- Joins the conical drum of a rotating test chair's base to the floor flange under it.
- Datum: the centre of the flange's top face. The flange is flat mild steel, 960 mm in bore and 1,240 mm across.
- The drum's wall is 8 mm mild steel and leans inward by 7.25 degrees. Its lower edge is square to the wall: 20 mm above the datum at the inside radius of 517 mm, and 21 mm at the outside radius of 525 mm.
- Anchor washers on the flange reach in to a radius of 555 mm, and their nuts need room for a spanner.
- Worst load: 14 kN m of tipping from the drum.
- Indoors, with occasional oil drips.
- One a year.

The ring fills a fixed 20 mm height, so its width is the main choice. I cut it from 20 mm S235 plate, which welds readily to both neighbours. A laser-cut ring is round and flat without any rolling.

It runs from 1,000 to 1,056 mm in diameter. That leaves a ledge of 17 mm inside the drum's wall and 3 mm outside it, so the main weld lies inside. Below, the flange projects past the ring on both sides and takes a fillet on each. The outer edge stays 27 mm clear of the anchor washers.

Strength is no issue: 14 kN m on a weld line of 521 mm radius gives 14,000,000 / (π × 521²) = 16 N/mm. The edges are broken by 0.3 mm, and the ring is painted after welding.

The part in CadQuery (millimetres):

```python
"""Foot ring."""

import cadquery as cq

FOOT_RING_D, FOOT_RING_BORE, FOOT_RING_T = 1056, 1000, 20
EDGE_BREAK = 0.3  # on cut edges that a hand can reach

result = (
    cq.Workplane("XY")
    .circle(FOOT_RING_D / 2)
    .circle(FOOT_RING_BORE / 2)
    .extrude(FOOT_RING_T)
    .faces("<Z or >Z")
    .edges()
    .chamfer(EDGE_BREAK)
)
```
